Design the holder for a reed switch that tells a controller when a sliding trough is fully forward. The trough's slide is fixed to a steel side panel; it is 27 mm high, and a magnet on its runner has its face 14.5 mm from the panel. The switch is a threaded barrel, M8×1 and 36 mm long, held by two nuts 13 mm across flats and 4 mm thick. It must point squarely at the magnet, at the slide's mid-height, with a 4 mm gap that can be set. The magnet passes along the panel for 70 mm. A fan fixed to the same panel begins 45 mm below the slide's centre. The switch weighs 9 g; the place is damp. One goes into each of 150 machines a year.

The slide is in the way of a straight arm, so the bracket steps under it. A leg lies on the panel below the slide, an arm runs inward, and a plate rises in front of the magnet. Two bends in 1.2 mm DC01 do this; the piece is laser cut, spot welded by its leg and powder coated with the panel.

The arm's top is 20 mm below the slide's centre, which clears the slide by 6.5 mm. The leg is 16 mm high and ends at 36 mm, 9 mm above the fan. The plate's far face stands 31 mm from the panel. With the switch's tip at 18.5 mm there is thread on both sides of the plate, and the two nuts set the gap.

The hole is 8.6 mm, for M8 with room for the coating. A width of 24 mm leaves 7.7 mm of metal on each side of it, and as much above. At 9 g, strength decides nothing.

CAD program (CadQuery, mm):

```python
"""Reed bracket."""

import cadquery as cq

SHEET = 1.2
PANEL_PLAY = 0.6
REED_D = 8
REED_BRACKET = (31, 24, 20, 16)

reach, width, drop, leg = REED_BRACKET

# The section of the folded sheet
part = (
    cq.Workplane("XZ")
    .polyline([
        (0, -drop - leg),
        (0, -drop),
        (SHEET - reach, -drop),
        (SHEET - reach, width / 2),
        (-reach, width / 2),
        (-reach, -drop - SHEET),
        (-SHEET, -drop - SHEET),
        (-SHEET, -drop - leg),
    ])
    .close()
    .extrude(width / 2, both=True)
)

# Each bend: inside radius SHEET, outside radius 2 * SHEET
for x, z, radius in [
    (-SHEET, -drop - SHEET, SHEET),
    (0, -drop, 2 * SHEET),
    (SHEET - reach, -drop, SHEET),
    (-reach, -drop - SHEET, 2 * SHEET),
]:
    part = part.edges(cq.selectors.NearestToPointSelector((x, 0, z))).fillet(radius)

reed_hole = (
    cq.Workplane("YZ", origin=(-reach, 0, 0))
    .circle((REED_D + PANEL_PLAY) / 2)
    .extrude(5)
)

result = part.cut(reed_hole)
```
